Please design the carrier for the electrical units in a floor-standing control cabinet. The units weigh 25 kg together and are fitted from above, with no access underneath afterwards.

Datum: x from the cabinet's middle, y forward, in mm. The cabinet floor is flat and 516 wide between walls. Cable openings cross it up to y -325 at the rear and from y 320 at the front; they must stay free.

Everything is held by M5 screws:
- six drives, at x ±71 and ±229, y 75, 170 and 265
- a filter at x 0, y 61 and 279
- a fuse block at x ±169, y 0
- two rails at x ±222, y -235 and -90
- an earth stud at -215, -288

Screw ends need free space below. The cabinet doesn't move. Five a year.

With all fixings in one plane and none reachable from below, I use a raised sheet with captive threads. It is 2 mm DC01, laser-cut and bent, then welded by its feet to the cabinet floor and powder-coated.

The top is 480 × 620 mm, from y -305 to 315. That ends 20 mm short of the rear opening and 5 mm short of the front one. Both long sides are folded down 40 mm: they are the feet, they stiffen the sheet lengthwise, and they leave room for screw ends.

Twenty 6.4 mm holes take self-clinching M5 nuts, because 2 mm of sheet holds only two and a half turns of an M5 thread. A 5 mm hole in the rear left corner takes the earth stud. All holes are cut in the flat blank, so their pitch doesn't depend on the bends.

CAD program (FreeCAD, mm):

```python
"""Mounting plate. x and y as in the brief; z from the underside of the cabinet's 2 mm floor, so the feet start at z = 2."""

import FreeCAD as App
import Part
from FreeCAD import Vector

CAB_T = 2
MOUNT_W, MOUNT_Y0, MOUNT_Y1, MOUNT_H = 480, -305, 315, 42
DRIVES = [(-150, 75), (150, 75), (150, 170), (150, 265), (-150, 265), (-150, 170)]
DRIVE_SIZE = (140, 75, 180)
FILTER_SIZE = (200, 55, 85)
FUSES_SIZE = (320, 60, 65)
FILTER_AT = (0, 170)
FUSES_AT = (0, 0)
RAIL_L = 460
RAILS = [(0, -235), (0, -90)]
PLATE_EARTH = (-215, -288)
STUD_D = 5
CLINCH = {4: (5.4, 7.9), 5: (6.4, 8.7)}


def shifted(points, by):
    return [(x + by[0], y + by[1]) for x, y in points]


def holes(points, z, d, depth):
    return [Part.makeCylinder(d / 2, depth, Vector(x, y, z - depth)) for x, y in points]


def rounded_block(width, top, radius):
    """A block from the feet up to top, with its two long upper edges rounded."""
    block = Part.makeBox(width, MOUNT_Y1 - MOUNT_Y0, top - CAB_T, Vector(-width / 2, MOUNT_Y0, CAB_T))
    edges = [e for e in block.Edges if e.BoundBox.YLength > 1 and e.CenterOfMass.z > top - 0.01]
    return block.makeFillet(radius, edges)


def ears(size):
    """Where the screws of a flanged unit stand: one in each ear, or two if the unit is deep."""
    rows = (0,) if size[1] < 400 else (40 - size[1] / 2, size[1] / 2 - 40)
    return [(side * (size[0] / 2 + 9), y) for side in (-1, 1) for y in rows]


MOUNT_SCREWS = [p for at in DRIVES for p in shifted(ears(DRIVE_SIZE), at)] + shifted([p[::-1] for p in ears(FILTER_SIZE)], FILTER_AT) + shifted(ears(FUSES_SIZE), FUSES_AT)
RAIL_SCREWS = [(side * (RAIL_L / 2 - 8), y) for _, y in RAILS for side in (-1, 1)]


def make_mounting_plate():
    outside = rounded_block(MOUNT_W, MOUNT_H, 2 * CAB_T)
    inside = rounded_block(MOUNT_W - 2 * CAB_T, MOUNT_H - CAB_T, CAB_T)
    part = outside.cut(inside)
    part = part.cut(holes(MOUNT_SCREWS + RAIL_SCREWS, MOUNT_H, CLINCH[5][0], CAB_T))
    return part.cut(holes([PLATE_EARTH], MOUNT_H, STUD_D, CAB_T))


result = make_mounting_plate()
Part.show(result)
```
